Each digit of a robot hand is closed by a cord and must reopen by itself; this spring does that at the digit's base hinge, and 25 are used a year. It sits round a 3.95 mm pin in a slot 4 mm wide, and the cord passes 2.95 mm below the pin's axis; its two ends bear upward on roofs 2.7 mm above the axis, in channels between 1.2 and 2.0 mm off the middle plane, on opposite sides, which begin 7.3 mm behind the axis (9.1 mm at the thumb) and 3.8 mm ahead of it. With the digit straight it must give at least 9.6 N mm, to lift the digit (6.7) and turn an angle sensor (2.9), and after 90° of closing no more than 18 N mm, which the cord has to overcome.

Between 9.6 and 18 N mm over a quarter turn, the spring has to be soft and well wound up at the start. Seven coils of 0.45 mm spring steel wire at 4.8 mm mean diameter, with the legs counted as half a coil, give 206,000 × 0.45⁴ / (64 × 4.8 × 7.5) = 3.67 N mm per radian. Wound up by 160° when seated it gives 10.2 N mm, and 16.0 N mm with the digit shut. The wire then sees 32 × 16.0 / (π × 0.45³) = 1,790 MPa, which calls for music wire.

The coils lie almost touching, at a pitch of 0.46 mm, and measure 3.7 mm over all in the 4 mm slot. Closing winds them tighter, to about 4.2 mm inside, still too wide to grip the pin. The roofs press both legs down, so the coil drops 0.2 mm until it hangs on the pin. With the digit straight it then clears the cord by 0.1 mm. A coil of 5 mm mean diameter would drop 0.3 mm, lie 0.08 mm too low and rub on the cord.

Both legs are straight, 12 mm long, and leave at the top of the coil at opposite ends, so each lies in its own channel. The shape shown is the seated one.

The part in build123d (millimetres):

```python
"""Base spring. Winds tighter as the hinge closes; both legs press on the roofs of the ducts."""

import math
from collections import namedtuple
from build123d import *

X = Vector(1, 0, 0)
Spring = namedtuple("Spring", "wire pitch preload")
BASE_SPRING = Spring(0.45, 0.46, 160)
COIL_R, COILS, LEG = 2.4, 7, 12  # the coil hangs on the pin; with a radius of 2.5 it would rub on the cord


def spot(frame, *point):
    return (frame * Pos(*point)).position


def spring_tips(spring, bend):
    """The ends of a hinge's spring, and where its coil starts and ends."""
    long = spring.pitch * (COILS + bend / 360)
    return Vector(-LEG, -long / 2, COIL_R), Vector(0, -long / 2, COIL_R), spot(Rot(0, bend, 0), 0, long / 2, COIL_R), spot(Rot(0, bend, 0), LEG, long / 2, COIL_R)


spring = BASE_SPRING
bend = 0

tail, start, end, tip = spring_tips(spring, bend)
angles = [(360 * COILS + bend) * k / (12 * COILS) for k in range(12 * COILS + 1)]
points = [spot(Rot(0, a, 0), 0, start.Y + spring.pitch * a / 360, COIL_R) for a in angles]
with BuildPart() as part:
    with BuildLine() as path:
        Line(tail, start)
        add(Edge.make_spline(points, [X, (tip - end).normalized()], parameters=[COIL_R * math.radians(a) for a in angles], scale=False))
        Line(end, tip)
    with BuildSketch(Plane(tail, z_dir=X)):
        Circle(spring.wire / 2)
    sweep(path=path.wire())

result = part.part
```
